- Joins four parallel battery cells to the next four in series, in a drone's pack.
- Datum: middle of the eight cell ends, which lie in one plane at x ±11.2 and y ±11.2 and ±33.6 mm.
- One column shows plus caps, 9 mm across; the other shows flat minus ends. Each end must be joined for good.
- Round each plus cap the can's rim is minus. The cell's sleeve and a fibre ring insulate it, 0.3 mm below the cap's face.
- Current crosses from column to column: 140 A steady, 220 A for ten seconds.
- Plates at other voltages begin 25.6 mm from the datum in x and 48 mm in y.
- Nothing may stand more than 1.5 mm off the cell ends.
- Closed, dry case.
- 600 a year.

Resistance decides the material: copper, cut flat from 0.3 mm strip. A plain rectangle needs no die, and the laser can follow a change of cell pitch.

The plate is 38.4 x 83.2 mm. It reaches 8 mm past the outer cell centres, so it covers each 9 mm cap with 3.5 mm to spare for placing the weld. There it also lies over the can's minus rim, and only the sleeve and the fibre ring keep it from shorting the cell: check that every plus end has both, whole and in place, before the plate is laid on, and keep the welds on the caps. It stays 6.4 mm from the neighbouring plates both ways.

The current crosses the long side, through 83.2 x 0.3 = 25 mm2. That is 5.6 A/mm2 steady and 8.8 at peak. Over the 22.4 mm between columns the resistance is about 0.015 milliohm, which makes 0.3 W at 140 A.

The corners have a 2 mm radius. Copper draws heat away from a weld, so the weld settings must be proved on sample cells.

CAD program (CadQuery, mm):

```python
"""Wide bus."""

import cadquery as cq

CELL_PITCH = 22.4
BUS_T = 0.3
BUS_EDGE = 8

GROUP_HALF = 1.5 * CELL_PITCH + BUS_EDGE
WIDE_BUS_HALF = CELL_PITCH / 2 + BUS_EDGE

result = (
    cq.Workplane("XY")
    .box(2 * WIDE_BUS_HALF, 2 * GROUP_HALF, BUS_T, centered=(True, True, False))
    .edges("|Z")
    .fillet(2)
)
```
